At the front of a small delivery chassis, a 50 kg sensor tower stands on a crossbar. Two short props carry that crossbar on the crash members below it.

- The crash member's top and the crossbar's underside are 84 mm apart, parallel and level. Both members are 40 mm wide.
- Each prop takes up to 1 kN up or down, and 0.5 kN fore and aft at its top under hard braking.
- Both ends will be closed by the neighbours. Salt water must not collect inside.
- Needed: 800 a year.

The fore and aft push matters more than the weight: 0.5 kN x 84 mm = 42 N m at the foot. In a 40 x 40 x 2 mm S355 tube that is about 12 MPa. A smaller tube would do for strength, but this one covers the full width of both neighbours, so its walls stand over theirs.

It is sawn square to 84 mm and welded at both ends. A weld all round would seal it, so one side wall has a half-round notch of 8 mm radius in each end, and the welds must stop at each side of the notches. Dip coat enters and air escapes through them, and salt water runs out at the foot. Two 8 mm holes, each 12 mm from an end, would miss the need: the lower hole's edge would be 12 - 4 = 8 mm above the foot, so about 10 ml of salt water would stay inside, and 8 mm of trapped air would keep the coat from the top. The notches lie in the middle of a wall that runs fore and aft, where the push hardly bends it, so the stress at the foot stays at about 12 MPa.

The part in CadQuery (millimetres):

```python
"""Nose post, drawn lying down: x points up in the vehicle, and the notched wall, here on top, faces sideways."""

import cadquery as cq

TOW_AT = (-115, 464)
TUBE, TUBE_WALL, TUBE_R = 40, 2, 1  # inside radius
END_NOTCH = 16  # a drain of this diameter, centred on a tube's end, is a half-round notch; the welds stop at each side of it
RAIL_Z = 588
UNDER_DECK = RAIL_Z - TUBE / 2

length = UNDER_DECK - TOW_AT[1] - TUBE / 2
inside = TUBE - 2 * TUBE_WALL

bore = cq.Workplane("XY").box(length, inside, inside).edges("|X").fillet(TUBE_R)

result = (
    cq.Workplane("XY")
    .box(length, TUBE, TUBE)
    .edges("|X")
    .fillet(TUBE_R + TUBE_WALL)
    .cut(bore)
    # from the tube's middle up, through the top wall only
    .pushPoints([(-length / 2, 0), (length / 2, 0)])
    .circle(END_NOTCH / 2)
    .cutBlind(TUBE)
)
```
